- Stops air from running back through a fan that has failed, while its two neighbours go on. It must work without power.
- Three fans blow through 35 mm mouths, 43 mm apart, in a 0.76 mm upright plate. Datum: the middle mouth's centre, on the plate's rear face.
- Each fan has 4.2 mm screws 16 mm above, below, left and right of its centre, in a square, with 8 mm heads on this face.
- The fan's 19 mm hub ends level with the plate's front face.
- A running fan gives up to 300 Pa. The others pull on a stopped one with up to 175 Pa.
- Room: 21 mm above and below, 65 mm to each side, 28 mm behind.
- Air up to 50 °C. Flame class V-0.
- One set a unit, 1,500 a year.

A flap that bends needs no hinge, so all three are one piece of 0.125 mm polycarbonate film, class V-0, cut with a steel-rule die. The fans' upper screws clamp its top strip. Each flap hangs free from the lower edge of their heads, 12 mm above the centre, and is 32 mm long.

By the slope of a cantilever, 6EIθ / (bL³), about 40 Pa lifts it 35°. Film twice as thick would need eight times that, more than the fan has.

On a stopped fan the flap laps the mouth by 2.5 mm at the sides and bottom, and the fan's hub, 0.76 mm away, props it. The lower corners are cut off to clear the lower screw heads by 0.2 mm, which leaves 0.9 mm of lap there.

The screw slots are open at the top, since a closed hole would leave a 2.6 mm web. The strip covers a tenth of each mouth for good.

CAD program (FreeCAD, mm):

```python
"""Fan flaps. Film under the fans' upper screws, about the middle fan. A running fan lifts its flap, and the others' suction shuts that of a stopped one"""

import FreeCAD as App
import Part
from FreeCAD import Vector

FAN = 40
FAN_HOLES = 32
FAN_CLEAR = 4.3
FAN_PITCH = 43
FANS_X = [k * FAN_PITCH for k in (-1, 0, 1)]
FILM = 0.125
FILM_HALF = 64
FILM_ROOT = 12
FILM_CORNER = 14


def pm(half, middle=0):
    return middle - half, middle + half


top = FAN / 2 + 0.8
half = FAN / 2
outline = Part.makePolygon([
    Vector(-half, half, 0),
    Vector(-half, -half + FILM_CORNER, 0),
    Vector(-half + FILM_CORNER, -half, 0),
    Vector(half - FILM_CORNER, -half, 0),
    Vector(half, -half + FILM_CORNER, 0),
    Vector(half, half, 0),
    Vector(-half, half, 0),
])
flap = Part.Face(outline).extrude(Vector(0, 0, FILM))
flaps = [flap.translated(Vector(x, 0, 0)) for x in FANS_X]
film = Part.makeBox(2 * FILM_HALF, top - FILM_ROOT, FILM, Vector(-FILM_HALF, FILM_ROOT, 0))
film = film.multiFuse(flaps).removeSplitter()

notch = 2 * top - FAN_HOLES + FAN_CLEAR
for fan_x in FANS_X:
    for x in pm(FAN_HOLES / 2, fan_x):
        film = film.cut(
            Part.makeBox(FAN_CLEAR, notch, FILM, Vector(x - FAN_CLEAR / 2, top - notch / 2, 0))
        )

result = film.removeSplitter()
Part.show(result)
```
